A quadcopter carries its battery on an upper deck, which closes the electronics bay. Design that deck. Coordinates are in mm from the centre, x forward.

- It rests on eight 6 mm standoffs with M3 threads at (106, ±13), (±30, ±15.5) and (-120.5, ±17).
- A 0.9 kg pack lies over the middle and presses with up to 80 N. Nothing may stand up under it, at the four middle standoffs above all.
- Straps up to 20 wide hold the pack. The pilot chooses where they go.
- An upright antenna, 2.8 in diameter, passes through at (-51, 16.5).
- Two 4 mm battery leads leave under the rear edge near the centre line and bend upward.
- Propeller discs of radius 127 turn about (±152, ±152), at nearly this height.
- Air should reach the boards below.

The pack needs a flat, stiff bed, so this is 2 mm 7075-T6 plate, routed and anodised. The four middle holes are countersunk for flush M3 screws. Their sinks are 1.76 mm deep, so a 1.5 mm plate would not hold them. The four end holes lie clear of the pack and stay plain.

Rows of slots, 5.5 or 6.5 mm wide, run along both sides. The longer ones, up to 49 mm, take a 20 mm strap at several places. One 18 mm slot lets the antenna through. Four windows on the centre line save mass and let air out.

A notch between the rear ears gives the battery leads room to bend upward. The outline is 48 mm wide at the middle and narrows toward the nose. Its rounded rear corners keep about 7 mm from the blade tips. All slot corners have a 2.4 mm radius, so one small cutter makes every slot and window.

The model, in CadQuery:

```python
"""Top plate."""

import math
import cadquery as cq

M3_CLEAR = 3.2
SUNK_D = 6.72  # ISO 10642 M3
PLATE_T = 2
REAR_POST, MID_POST, NOSE_POST = (-120.5, 17), (30, 15.5), (106, 13)
END_POSTS = [(x, side * y) for x, y in (NOSE_POST, REAR_POST) for side in (1, -1)]
MID_POSTS = [(fore * MID_POST[0], side * MID_POST[1]) for fore in (1, -1) for side in (1, -1)]
DECK_HALF, EAR_R = 24, 4.5
TAIL_X, NOSE_X = REAR_POST[0] - EAR_R, NOSE_POST[0] + EAR_R
DECK_SIDE = [(TAIL_X, REAR_POST[1] - EAR_R, 3.5), (TAIL_X, REAR_POST[1] + EAR_R, 4), (-50, DECK_HALF, 200), (60, DECK_HALF, 200),
             (NOSE_X, NOSE_POST[1] + EAR_R, 4), (NOSE_X, NOSE_POST[1] - EAR_R, 3.5), (100, NOSE_POST[1] - EAR_R, 3)]
TOP_NOTCH = [(-111, 5, 4), (-117, REAR_POST[1] - EAR_R, 4)]
SLOT_R = 2.4
TOP_SLOTS = [(-113, 15, -64, 16.5, 6.5), (-53, 17, -35, 17, 6.5), (-23, 17, 23, 17, 6.5), (35, 17, 60, 17, 6.5), (68, 15.5, 97, 11, 5.5)]
TOP_WINDOWS = [(-59, 15, 17), (-29, 15, 17), (30, 14, 17), (64, 11, 16)]


def rounded_outline(corners):
    """A sketch through corners (x, y, radius)."""
    points = [corner[:2] for corner in corners]
    outline = cq.Sketch().polygon(points + points[:1])
    for x, y, radius in corners:
        if radius:
            outline = outline.reset().vertices(cq.selectors.NearestToPointSelector((x, y, 0))).fillet(radius)
    return outline.reset()


def both_sides(left):
    return left + [(x, -y, radius) for x, y, radius in reversed(left)]


def opening(length, width):
    """A round-cornered cutter, centred on the origin."""
    return cq.Workplane("XY").rect(length, width).extrude(PLATE_T).edges("|Z").fillet(SLOT_R)


plate = cq.Workplane("XY").placeSketch(rounded_outline(both_sides(TOP_NOTCH + DECK_SIDE))).extrude(PLATE_T)

for x0, y0, x1, y1, width in TOP_SLOTS:
    slot = opening(math.hypot(x1 - x0, y1 - y0), width)
    angle = math.degrees(math.atan2(y1 - y0, x1 - x0))
    for side in (1, -1):
        plate = plate.cut(
            slot.rotate((0, 0, 0), (0, 0, 1), side * angle).translate(((x0 + x1) / 2, side * (y0 + y1) / 2, 0))
        )

for x, length, width in TOP_WINDOWS:
    plate = plate.cut(opening(length, width).translate((x, 0, 0)))

plate = (
    plate.faces(">Z").workplane(origin=(0, 0, PLATE_T))
    .pushPoints(END_POSTS).hole(M3_CLEAR)
    .pushPoints(MID_POSTS).cskHole(M3_CLEAR, SUNK_D, 90)  # flush, under the battery
)

result = plate
```
